Please design the ring between a plunger's water seal and the tube that supports it. It passes 190 N of thrust from one to the other and keeps a felt oil wick in place.

All positions run forward from the wick's front face. The support tube ends at 4 mm; its bore there is 35.8 mm and its outside 40.3 mm. The seal's brass washer, 41.8 mm across with a 26 mm hole, has its back at 13 mm, inside a 42 mm bore that begins at 9 mm. The 25 mm ceramic plunger slides through the middle and must not touch. The place is wet and oily, up to 60 °C. The ring must be centred by the tube. We use three in each of 3,000 pumps a year.

At 190 N a plastic ring is strong enough, and 9,000 a year pay for a mould. The material is glass-filled nylon.

A spigot, 35.5 mm across and 4 mm long, centres the ring in the tube, and its end holds the wick. The shoulder ahead of it lands on the tube's end. From there a 41.5 mm rim runs forward to the washer, nearly in line with the tube's wall, so the thrust hardly bends the ring.

The length is 12.6 mm in a space of 13. Nylon swells in water, and the 0.4 mm of play keeps the ring from being squeezed. The 28 mm hole clears the plunger by 1.5 mm all round.

A solid ring would sink as it cools, so it is hollowed from the front to walls of about 2 mm. The mould parts at the open end and needs no slide.

CAD program (CadQuery, mm):

```python
"""Retainer collar."""

import cadquery as cq

CASE_FRONT = 252
WASHER_T = 2
WASHER_SEAT = 6
WICK_X = 238
WICK_T = 5
RETAINER_D, RETAINER_BORE, RETAINER_PLAY = 41.5, 37, 0.4  # the 56 mm tube and this ring, both of glass-filled nylon, together swell by about half that play
COLLAR_SPIGOT = (35.5, 4)


def outline(corners):
    """A polygon; a third number rounds that corner."""
    points = [c[:2] for c in corners]
    sketch = cq.Sketch().polygon(points + points[:1])
    for x, y, r in (c for c in corners if len(c) == 3):
        sketch = sketch.reset().vertices(cq.selectors.NearestToPointSelector((x, y, 0))).fillet(r)
    return sketch.reset()


def turned(corners):
    """A solid of revolution about z, from corners (diameter, z)."""
    profile = outline([(d / 2, *rest) for d, *rest in corners])
    return cq.Workplane("XZ").placeSketch(profile).revolve(360, (0, 0, 0), (0, 1, 0))


COLLAR_L = CASE_FRONT + WASHER_SEAT - WASHER_T - WICK_X - WICK_T - RETAINER_PLAY

spigot, length = COLLAR_SPIGOT

result = turned([(28, 0), (spigot - 1.2, 0), (spigot - 0.1, 1), (spigot, length), (RETAINER_D - 0.4, length), (RETAINER_D, COLLAR_L),
               (RETAINER_BORE, COLLAR_L), (RETAINER_BORE - 0.3, length + 2.2, 1), (spigot - 4.2, length + 2.2), (spigot - 4.4, 2), (28.1, 2)])
```
